Where the nose of an inspection cart meets its main box, this part ties the nose's sheet floor to the box's front wall, in a damp and dusty place. The datum is the corner of wall and floor, at mid-width: M5 screws come through the wall at ±60 mm, 7.5 mm above the floor, and M4 screws come up through the floor at 0 and ±40 mm, 6 mm from the wall. When the spool at the nose's tip rests on a rail, the joint is pulled apart with up to 1,200 N; a socket leaves 24 mm of height above the floor, the nose is 266 mm wide inside, and ten are needed a year.

Two rows of screws at right angles need one solid corner block. A length of 15 × 12 mm flat bar puts both rows on its middle lines, so it only has to be sawn to 150 mm, drilled and tapped. 

Each M4 takes 400 N, and each M5 has to hold 600 N of the pull. But the floor pulls at the bar's underside, 7.5 mm below the M5 screws, so the bar heels against the wall on its top edge, 7.5 mm above them. That loads each M5 with up to 600 × 15 / 7.5 = 1,200 N, about a fifth of what a stainless A2-70 screw bears before it yields. The wall pushes 600 N of this back beside each screw, which leaves 600 N to bend the bar. The M5 threads run through the full 12 mm and the M4 through the full 15 mm, which leaves no blind holes to fill with chips.

Between the M5 screws the bar bends. At the middle the moment is 600 × 60 − 400 × 40 = 20,000 N·mm. With the M4 hole taken off, that gives about 58 MPa, well within 6061-T6. The length leaves 15 mm beyond each M5 screw.

The part in CadQuery (millimetres):

```python
"""Nose sill. The origin is the middle of the bar, 6 mm in front of the wall and 7.5 mm above the floor; X points away from the wall, Z up."""

import cadquery as cq

STRINGER_W, STRINGER_H = 15, 12
SILL_L, SILL_SCREW_Y, SILL_FOOT_Y = 150, (-60, 60), (-40, 0, 40)  # ties the bottom of the nose to the box

sill = (
    cq.Workplane("XY")
    .box(STRINGER_H, SILL_L, STRINGER_W)
    .faces(">X")
    .workplane(origin=(0, 0, 0))
    .pushPoints([(y, 0) for y in SILL_SCREW_Y])
    .hole(5)
    .faces(">Z")
    .workplane(origin=(0, 0, 0))
    .pushPoints([(0, y) for y in SILL_FOOT_Y])
    .hole(4)
)

result = sill
```
